- Job: roof of a quadcopter's centre frame. With a second plate 19 mm below, it clamps four arms. Datum: frame centre, X to the nose.
- Arm screws, M3: (±101.6, ±80.8) and (±81.9, ±58.1).
- Frame posts, M3: (±68, ±30) and (0, ±31).
- Wall posts, 5 mm across, pass through at (±44, ±52.5), (85.5, ±27) and (-92, ±27), and guide the plate on.
- Cable grommets need slots 10 wide: 26 long in X at (18, 46) and (-18, -46); 48 long in Y at (-83, 0).
- A fan with a 22 mm bore sits at (-49, 13.5), its M3 screws at (-39, 23.5) and (-59, 3.5). Its air returns down through the front half.
- A cover seals on top, from x = -99 to 92.5 and y = ±62.
- Each arm loads the plate in its plane with 125 N at full thrust, and harder in landings at 1.5 m/s, which also bend it.
- The rotors turn at 3,500 rpm in a hover, which is 58 Hz; the frame must not ring there.
- Outdoors; every gram counts; 100 a year. The shop can't cut carbon laminate.

At full thrust the load lies mostly in the plane of the plate, so thin sheet carries it. I take 1.21 mm 7075-T6: two screws share 125 N, and each bears on its hole with 62/(3 x 1.21) = 17 MPa. The strong alloy is there for landings: one at 1.5 m/s bends the plates to about 260 MPa, of 500. The thickness also tunes the frame, which rings at 46 Hz and from 68 Hz up, on either side of the hover's 58 Hz. So the low 17 MPa is no licence for thinner sheet.

Laser cutting needs no tooling and makes every opening in one pass. Four lobes reach out to the arm screws, and the long edges draw in to y = 66 between them, just outside the cover. The plate is about 220 x 185 mm.

The return air gets a 58 x 56 mm window at x = 34. A second window, 20 x 52 mm, saves weight. Between them stays a 9 mm web in line with the middle posts.

Holes for the 5 mm posts are 5.5 mm, and guide the plate on to within 0.25 mm; screw holes are 3.4 mm, and the screws then set it to within 0.2 mm. Outline, windows, fan bore and slots are chamfered 0.25 mm on both faces, because hands, leads and grommets touch them. Anodising protects the metal outdoors.

The model, in CadQuery:

```python
"""Upper plate."""

import math
import cadquery as cq

SIDES = (1, -1)
M3_CLEAR = 3.4
MOTOR_PITCH = 480
QUADRANTS = [(1, -1), (1, 1), (-1, 1), (-1, -1)]
ARM_ANGLE = math.radians(49)
ROOT_BOLTS = (-211, -241)
PLATE_T = 1.21
EDGE_BREAK = 0.25
KNEE = 39
PLATE_EDGE = [(101, 0), (110, 87), (103, 93), (KNEE, 66)]
PILOT_HOLE = 5.5
SHELL_TAIL = 99
SHELL_NOSE = 92.5
SHELL_WALL = 1
LUG_BOLT = (6, 27)
SIDE_BOLT = (44, 52.5)
NOSE_BOLT_X = SHELL_NOSE - SHELL_WALL - LUG_BOLT[0]
TAIL_BOLT_X = -SHELL_TAIL + SHELL_WALL + LUG_BOLT[0]
BAND_BOLTS = [(sx * SIDE_BOLT[0], sy * SIDE_BOLT[1]) for sx, sy in QUADRANTS] + [(x, s * LUG_BOLT[1]) for x in (NOSE_BOLT_X, TAIL_BOLT_X) for s in SIDES]
CORNER_POST = (68, 30)
MIDDLE_POST_Y = 31
CORNER_POSTS = [(sx * CORNER_POST[0], sy * CORNER_POST[1]) for sx, sy in QUADRANTS]
MIDDLE_POSTS = [(0, s * MIDDLE_POST_Y) for s in SIDES]
SLOT_W, SIDE_SLOT, SIDE_SLOT_L, TAIL_SLOT_X, TAIL_SLOT_L = 10, (18, 46), 26, -83, 48
FAN_AT = (-49, 13.5)
FAN_BORE = 22
FAN_HOLES = 20
FAN_SCREWS = [(FAN_AT[0] + s * FAN_HOLES / 2, FAN_AT[1] + s * FAN_HOLES / 2) for s in SIDES]
ARM_BOLTS = [
    (sx * (MOTOR_PITCH / 2 + x * math.cos(ARM_ANGLE)), sy * (MOTOR_PITCH / 2 + x * math.sin(ARM_ANGLE)))
    for sx, sy in QUADRANTS
    for x in ROOT_BOLTS
]
SIDE_SLOTS = [(s * SIDE_SLOT[0], s * SIDE_SLOT[1]) for s in SIDES]


def plate_blank():
    """The outline, the screw and post holes and the tail slot that both plates have."""
    quarter = PLATE_EDGE + [(-x, y) for x, y in reversed(PLATE_EDGE)]
    outline = quarter + [(x, -y) for x, y in reversed(quarter[1:-1])]
    return (
        cq.Workplane("XY")
        .polyline(outline)
        .close()
        .extrude(PLATE_T)
        .edges("|Z")
        .filter(lambda e: abs(e.Center().y) > PLATE_EDGE[-1][1] + 1)
        .fillet(2)
        .edges("|Z")
        .filter(lambda e: abs(e.Center().y) < 1 or abs(abs(e.Center().x) - KNEE) < 0.01)
        .fillet(10)
        .pushPoints(ARM_BOLTS + CORNER_POSTS + MIDDLE_POSTS)
        .circle(M3_CLEAR / 2)
        .cutBlind(PLATE_T)
        .pushPoints(BAND_BOLTS)
        .circle(PILOT_HOLE / 2)
        .cutBlind(PLATE_T)
        .pushPoints([(TAIL_SLOT_X, 0)])
        .slot2D(TAIL_SLOT_L, SLOT_W, 90)
        .cutBlind(PLATE_T)
    )


def window(x, length, width, radius):
    return (
        cq.Workplane("XY", origin=(x, 0, 0))
        .rect(length, width)
        .extrude(PLATE_T)
        .edges("|Z")
        .fillet(radius)
    )


def broken_wires(face):
    """The edges of a plate's face that a hand, lead or grommet meets: all but the screw and post holes."""
    return [wire for wire in (*face.innerWires(), face.outerWire()) if wire.Length() > math.pi * SLOT_W]


def plate_edges(plate):
    return [edge for face in plate.faces("|Z").vals() for wire in broken_wires(face) for edge in wire.Edges()]


plate = (
    plate_blank()
    .pushPoints(SIDE_SLOTS)
    .slot2D(SIDE_SLOT_L, SLOT_W)
    .cutBlind(PLATE_T)
    .pushPoints([FAN_AT])
    .circle(FAN_BORE / 2)
    .cutBlind(PLATE_T)
    .pushPoints(FAN_SCREWS)
    .circle(M3_CLEAR / 2)
    .cutBlind(PLATE_T)
    .cut(window(34, 58, 56, 10))  # the cooling air's way back
    .cut(window(-14, 20, 52, 8))  # a lightening window
)
plate = plate.newObject(plate_edges(plate)).chamfer(EDGE_BREAK)

result = plate
```
